This is a landing foot for a 467 g drone, and it doubles as a lamp housing. It sits under a motor pod. Datum: the motor axis, with u outward along the arm, v 90° anticlockwise from u seen from above, and z from the ground.

- The shell's flat underside is at z 26. It ends inward at u −32, where the shell steps down about 1.7 mm and the foot must stop just short. The pod above is about 32 mm across, with a fairing running inward into the arm.
- Two sockets in that face, 3.5 mm across and 1.2 deep, at (u, v) = (−19.5, −6) and (15.2, 0). Screws of 1.7 × 10 mm pass up through them into the upper shell.
- A lamp board, 18 mm across and 1 thick, centred on the axis, with 1.6 mm holes at v ±6. Its underside goes at z 20, and its light must get out.
- A rubber pad, 8.6 mm across and 2 thick, has a barbed 4.2 mm stem that grips a floor 2 mm thick.

At worst the drone lands on this foot alone at 10 g: 46 N. Owners replace it at home. Make 100,000 a year.

Light has to pass and landings must not crack it, so the foot is amber polycarbonate, moulded as a hollow shell 1.4 mm thick. It tapers from the pod to the tip, which also lets it leave the mould. The tail inward of u −20.5 is cored from its top face too. Solid, it would be over 4 mm thick beside the screw's bore: about three times the wall, so it would sink and hold voids. The core leaves walls of about 1.4 mm, and the 6.4 mm boss round the screw.

Near the tip the shell is about 12 mm across. Its ring of π × 10.6 × 1.4 = 47 mm² carries 46 N at about 1 MPa. A sideways blow is harder to judge and needs a test.

Two spigots, 3.3 mm across and 1 mm high, enter the sockets and locate the foot. The screws run through 2.2 mm holes in them, so they only clamp. Their heads bear on 2.4 mm of material at z 23.6, at the top of deep bores that a screwdriver reaches from below.

Two posts hold the lamp board at z 20. Their pilots are 1.2 mm for 1.4 mm screws, because polycarbonate cracks round a tighter one. The tip's floor is 2 mm thick, with a hole that grips the pad's stem.

The model, in build123d:

```python
"""Foot A."""

import functools
import math
from build123d import *

PITCH = 220
WALL = 1.4
GAP = 0.15
SEAM_Z, SEAM_FALL = 37.5, 0.05  # the seam is a shallow cone: its tip, and its fall a millimetre of radius
ARM_ANGLE, ARM_V = 40, -7.5
ARM = [(-110, 7.4, 9.2, 8.2), (-96, 8.4, 9.5, 8.5), (-82, 7.9, 9, 8), (-68, 7.5, 8.5, 7.6), (-54, 7.1, 8.1, 7.3), (-41, 6.8, 7.8, 7.1),
       (-28, 6.6, 7.7, 7), (-15, 5.2, 7.2, 6.5)]  # u, half width, height and depth from the seam
ARM_SECTION = [(0, -0.9), (0.55, -0.86), (0.98, -0.66), (1.035, -0.33), (1, 0), (0.95, 0.33), (0.82, 0.63), (0.59, 0.86), (0.3, 0.97), (0, 1)]
POD_R, BEAK, FOOT_Z, FOOT_TAIL = 16, 2, 26, -32
POD_TAIL = {105: (-4.6, 15.2), 120: (-9.6, 12.6), 135: (-14.6, 8.4), 150: (-20.4, 3.9), 165: (-28, -0.2), 180: (-36, -3.6), 195: (-39.5, -7.8),
            210: (-35.5, -12), 225: (-26, -14.3), 240: (-15, -15.4), 255: (-6, -16)}  # where the tail carries the pod's circle
POD_BEAK = {0: 1, 15: 0.4, 345: 0.4, 30: 0.06, 330: 0.06}
COLLAR = [(0, 16, 1, 1), (2.8, 15.9, 0.97, 0.97), (5.6, 15.75, 0.93, 0.93), (7.8, 15.6, 0.68, 0.87), (10, 15.45, 0.36, 0.8), (13.3, 15.25, 0.2, 0.66),
          (16.8, 14.95, 0.09, 0.47), (20.5, 14.65, 0.03, 0.24), (24.3, 14.3, 0, 0)]
SHOE = [(0, 16, 1, 1), (2.2, 15.88, 0.97, 0.98), (4.4, 15.7, 0.92, 0.96), (6.3, 15.4, 0.7, 0.94), (8.2, 14.8, 0.42, 0.94), (10.4, 13.4, 0.25, 1),
        (13, 11.8, 0.16, 0.9), (16, 10.4, 0.07, 0.5), (19.5, 9, 0.02, 0.15), (23.5, 7.2, 0, 0), (27.7, 4.7, 0, 0)]
HEAD_BORE = 3.9
FOOT_PILOT = 1.2  # for the light boards' screws: the feet's polycarbonate cracks round a tighter one
BOSS_D = 3.8
SOCKET_D = 6.4
FAR_HOLE = 2.2
NECK_BOSS = (-19.5, -6, 29.5)
BEAK_BOSS = (15.2, 0)
FOOT_SEAT_Z, FOOT_SPIGOT = 23.6, (3.3, 1)  # two spigots locate each foot
LEAD_IN = 0.3
DRAFT = 0.6
LIGHT_Z = 20
LIGHT_HOLES = [(0, 6), (0, -6)]
PAD_STEM = 4
TIP_FLOOR = 4
POD = Location((PITCH / 2, PITCH / 2, 0), (0, 0, ARM_ANGLE))


def seam(x, y):
    return SEAM_Z - SEAM_FALL * math.hypot(x, y)


def on_limb(u, v, z=0, sx=1, sy=1):
    """A point of a limb's frame in the product's."""
    p = (POD * Pos(u, v)).position
    return sx * p.X, sy * p.Y, z


def limb_seam(u, v):
    return seam(*on_limb(u, v)[:2])


def one_more(ring, neighbour):
    """The ring that lies a step beyond an end ring."""
    return [Vector(a) * 2 - Vector(b) for a, b in zip(ring, neighbour)]


def flowing(rings, steps=3):
    """Close-set rings on the smooth curves that the given ones steer, from the first to the last."""
    rings, out = [one_more(*rings[:2]), *rings, one_more(rings[-1], rings[-2])], []
    for k in range((len(rings) - 3) * steps + 1):
        i = min(k // steps, len(rings) - 4)
        t = k / steps - i
        w = [(1 - t) ** 3 / 6, (3 * t**3 - 6 * t * t + 4) / 6, (-3 * t**3 + 3 * t * t + 3 * t + 1) / 6, t**3 / 6]
        out.append([a * w[0] + b * w[1] + c * w[2] + d * w[3] for a, b, c, d in zip(*rings[i:i + 4])])
    return out


def skin(rings, wall=0, ends=(0, 0, 1)):
    """A loft steered by closed rings of points, or the room that lies a wall's thickness inside it. Its end faces are square to ends."""
    rings, ends, n = [[Vector(p) for p in r] for r in rings], Vector(ends), len(rings[0])
    if wall:
        way = lambda a, b, c: (c - b).normalized() + (b - a).normalized()
        rows = [one_more(*rings[:2]), *rings, one_more(rings[-1], rings[-2])]
        normals = [[way(r[j - 1], r[j], r[(j + 1) % n]).cross(way(low[j], r[j], high[j])).normalized() for j in range(n)]
                   for low, r, high in zip(rows, rings, rows[2:])]
        k = len(rings) // 2
        middle = sum(rings[k], Vector()) / n
        inward = math.copysign(wall, sum(v.dot(middle - p) for p, v in zip(rings[k], normals[k])))
        rings = [[p + v * inward for p, v in zip(r, vs)] for r, vs in zip(rings, normals)]
    for k in (0, -1):
        level = sum(p.dot(ends) for p in rings[k]) / n
        rings[k] = [p + ends * (level - p.dot(ends)) for p in rings[k]]
    return Solid.make_loft([Wire([Edge.make_spline(r, periodic=True, parameters=list(range(n + 1)))]) for r in flowing(rings)])


def both_sides(half):
    """A closed ring from its half; the first and the last point lie on x = 0."""
    return half + [(-x, *rest) for x, *rest in half[-2:0:-1]]


def arm(side, wall=0):
    rings = []
    for u, half, high, deep in ARM:
        section = both_sides([(half * a, h * (high if side > 0 else -deep)) for a, h in ARM_SECTION])
        rings.append([(u, ARM_V + v, limb_seam(u, ARM_V + v) + z) for v, z in section])
    return skin(rings, wall, (1, 0, 0))


def pod_rings(side):
    rows, rings, level = COLLAR if side > 0 else SHOE, [], limb_seam(0, 0)
    for step, r, tail, beak in rows:
        ring = []
        for a in range(0, 360, 15):
            c, s = math.cos(math.radians(a)), math.sin(math.radians(a))
            tu, tv = POD_TAIL.get(a, (POD_R * c, POD_R * s))
            out = r + BEAK * beak * POD_BEAK.get(a, 0)
            u, v = out * c + (tu - POD_R * c) * tail, out * s + (tv - POD_R * s) * tail
            ring.append((u, v, level + (limb_seam(u, v) - level) * (1 - step / rows[-1][0]) + side * step))
        rings.append(ring)
    return rings


def pod(side, wall=0):
    rings = pod_rings(side)
    return skin([one_more(*rings[:2]), *rings], wall)


@functools.cache
def limb(side, wall=0):
    """An arm with its collar (1), or with its shoe and foot (-1)."""
    return arm(side, wall).fuse(pod(side, wall))


def peg(x, y, tip, root, d, draft=DRAFT):
    """A boss or a hole, d across at its tip and wider by its draft toward its root."""
    way = Plane((x, y, tip), z_dir=(0, 0, root - tip))
    return Solid.make_cone(d / 2, d / 2 + abs(root - tip) * math.tan(math.radians(draft)), abs(root - tip), way)


def spigot(x, y, tip, root, d):
    """A boss with a chamfer at its tip."""
    length, r = abs(root - tip), d / 2
    profile = [(0, 0), (r - LEAD_IN, 0), (r, LEAD_IN), (r + length * math.tan(math.radians(DRAFT)), length), (0, length)]
    return Solid.revolve(Face(Wire.make_polygon([(a, 0, z) for a, z in profile])), 360, Axis.Z).moved(Location(Plane((x, y, tip), z_dir=(0, 0, root - tip))))


def rib(x, y, tip, root, size):
    """A rib or a slot, size at its tip and wider by its draft toward its root."""
    more = 2 * abs(root - tip) * math.tan(math.radians(DRAFT))
    return Solid.make_loft([Wire.make_rect(size[0] + m, size[1] + m, Plane((x, y, z))) for z, m in ((tip, 0), (root, more))], ruled=True)


def block(xs, ys, zs):
    return Solid.make_box(xs[1] - xs[0], ys[1] - ys[0], zs[1] - zs[0], Plane((xs[0], ys[0], zs[0])))


def foot_room():
    with BuildPart() as room:
        add(pod(-1, WALL))
        add(block((-50, 25), (-22, 22), (-5, TIP_FLOOR)), mode=Mode.SUBTRACT)
        add(block((-50, FOOT_TAIL + GAP + WALL), (-22, 22), (0, 40)), mode=Mode.SUBTRACT)  # the tail is cored too, as far as its end wall
        add(peg(*NECK_BOSS[:2], FOOT_Z + 1, 10, SOCKET_D), mode=Mode.SUBTRACT)
        add(rib(BEAK_BOSS[0] + 1, 0, FOOT_Z + 1, 10, (SOCKET_D + 2, SOCKET_D)), mode=Mode.SUBTRACT)
        add([peg(u, v, LIGHT_Z, 3, BOSS_D - 0.6) for u, v in LIGHT_HOLES], mode=Mode.SUBTRACT)
        add([peg(u, v, LIGHT_Z - 4, LIGHT_Z + 1, FOOT_PILOT - 0.02) for u, v in LIGHT_HOLES])
    return room.part


def foot_openings():
    holes = [peg(0, 0, TIP_FLOOR + 0.5, -1, PAD_STEM - 0.1), rib(BEAK_BOSS[0] + 4, 0, FOOT_SEAT_Z, 5, (7, HEAD_BORE - 0.2))]
    for u, v in (NECK_BOSS[:2], BEAK_BOSS):
        holes += [peg(u, v, FOOT_SEAT_Z, 5, HEAD_BORE), peg(u, v, FOOT_Z + FOOT_SPIGOT[1] + 0.5, FOOT_SEAT_Z - 1, FAR_HOLE)]
    return holes


def foot_spigots():
    return [spigot(u, v, FOOT_Z + FOOT_SPIGOT[1], FOOT_Z - 0.5, FOOT_SPIGOT[0]) for u, v in (NECK_BOSS[:2], BEAK_BOSS)]


def foot_outside():
    return limb(-1) & block((FOOT_TAIL + GAP, 25), (-22, 22), (-5, FOOT_Z))


@functools.cache
def make_foot_a():
    with BuildPart() as foot:
        add(foot_outside())
        add(foot_room(), mode=Mode.SUBTRACT)
        add(foot_spigots())
        add(foot_openings(), mode=Mode.SUBTRACT)
    return foot.part


result = make_foot_a()
```
